Removable rear of a truck's control cabinet, carrying the operator's controls.

- Datum: x from the fork carriage's face (rearward positive), y from the centre, z from the floor.
- The cabinet's side walls have outer faces at y ±380 and end at x 863. Its floor plate's top is at z 1603, its roof plate's underside at z 1991.
- Floor and roof reach x 926, with rear corners of 22 mm radius. The door should follow them.
- Touchscreen: body 250 x 170 mm, centred at y 30, z 1810, with M4 screws 270 mm apart across and 150 mm up. It weighs 1.1 kg.
- Four 22 mm panel controls at y -280, z 1675, 1756, 1824 and 1897. One is an emergency stop that gets struck hard.
- Indoor, dusty.
- 200 a year.

The emergency stop sits near one side, so the door needs a stiff edge close to it. I make it as a shallow U: one sheet of 2 mm DC01, laser-cut flat with all its openings, then rolled round at both corners. The returns are 62 mm deep and brace the panel.

The inside radius is 20 mm, so the outside matches the 22 mm corners of roof and floor. DC01 bends to that shape without trouble, and the door is powder-coated afterwards.

It is 386 mm high. That leaves 1 mm at roof and floor, and another 1 mm at the side walls, enough for coating and for lifting the door away rearward.

The screen opening is 252 x 172 mm, giving 1 mm all round. Control holes are 22.4 mm, so they still accept standard panel parts after coating. The two returns stay flat from x 864 to 904, which leaves room to fix the door at its sides and keeps its rear face clear.

CAD program (build123d, mm):

```python
"""Cabinet door."""

from build123d import *

CABINET_X1 = 926
CABINET_W = 380
CABINET_Z0 = 1601
CABINET_Z1 = 1993
SHEET = 2
CABINET_REAR_R = 20
DOOR_X = 863
BUTTON_Y, BUTTON_Z, REAR_STOP_Z, CABINET_KEY_Z, BUTTON_D = -280, (1897, 1756), 1824, 1675, 22  # IEC 60947-5-1 panel holes
SCREEN, SCREEN_SIZE = (30, 1810), (250, 170)
SCREEN_SCREWS = [(SCREEN[0] + a * 135, SCREEN[1] + b * 75) for a in (1, -1) for b in (1, -1)]
FREE = {3: 3.4, 4: 4.5, 5: 5.5, 6: 6.6, 8: 9, 10: 11, 12: 13.5, 16: 17.5}  # ISO 273 clearance holes
WAYS = {"+x": (1, 0, 0), "-x": (-1, 0, 0), "+y": (0, 1, 0), "-y": (0, -1, 0), "+z": (0, 0, 1), "-z": (0, 0, -1)}
CUT = Mode.SUBTRACT


def plan(z):
    """Sketch plane (x, y); extrudes upward."""
    return Plane.XY.offset(z)


def across(x):
    """Sketch plane (y, z); extrudes toward +x."""
    return Plane.YZ.offset(x)


def profile(plane, points):
    """A closed outline; a third number rounds that corner."""
    with BuildSketch(plane) as sketch:
        Polygon(*[p[:2] for p in points], align=None)
        for p in points:
            if len(p) > 2 and p[2]:
                fillet(sketch.vertices().sort_by_distance((p[0], p[1], 0))[0], p[2])
    return sketch.sketch


def box(u0, u1, v0, v1, r=0):
    return [(u0, v0, r), (u1, v0, r), (u1, v1, r), (u0, v1, r)]


def around(centre, size, r=0):
    return box(centre[0] - size[0] / 2, centre[0] + size[0] / 2, centre[1] - size[1] / 2, centre[1] + size[1] / 2, r)


def mirrored(half, k=1):
    """An outline from its half, mirrored in coordinate k."""
    return list(half) + [tuple(-v if i == k else v for i, v in enumerate(p)) for p in reversed(half)]


def inset(points, by):
    """The line that runs parallel to an open one, to its right."""
    ways = [(Vector(*b[:2]) - Vector(*a[:2])).normalized() for a, b in zip(points, points[1:])]
    normals = [Vector(w.Y, -w.X) for w in ways]
    pairs = zip([normals[0], *normals], [*normals, normals[-1]])
    moved = [Vector(*p[:2]) + (m + n) * (by / (1 + m.dot(n))) for p, (m, n) in zip(points, pairs)]
    return [(p.X, p.Y) for p in moved]


def bends(points, r):
    return [points[0][:2], *[(*p[:2], r) for p in points[1:-1]], points[-1][:2]]


def strip(points, t, r):
    """The section of a sheet whose outside follows the points clockwise, bent to the inside radius r."""
    return bends(points, r + t) + bends(inset(points, t), r)[::-1]


def spots(way, level, points):
    """Places on the face at that level, each with its z pointing out of the face."""
    k = "xyz".index(way[1])
    x_dir = (0, 1, 0) if k == 0 else (1, 0, 0)
    return [Location(Plane((*p[:k], level, *p[k:2]), x_dir, WAYS[way])) for p in points]


def drill(places, d, depth):
    with Locations(*places):
        Cylinder(d / 2, depth, align=(Align.CENTER, Align.CENTER, Align.MAX), mode=CUT)


BUTTON_HOLE = BUTTON_D + 0.4

with BuildPart() as part:
    extrude(profile(plan(CABINET_Z0 + SHEET + 1), strip(mirrored([(DOOR_X + 1, CABINET_W), (CABINET_X1, CABINET_W)]), SHEET, CABINET_REAR_R)), CABINET_Z1 - CABINET_Z0 - 2 * SHEET - 2)
    extrude(profile(across(CABINET_X1 - SHEET), around(SCREEN, [v + 2 for v in SCREEN_SIZE], 3)), SHEET, mode=CUT)
    drill(spots("+x", CABINET_X1, [(BUTTON_Y, z) for z in (*BUTTON_Z, REAR_STOP_Z, CABINET_KEY_Z)]), BUTTON_HOLE, SHEET)
    drill(spots("+x", CABINET_X1, SCREEN_SCREWS), FREE[4], SHEET)

result = part.part
```
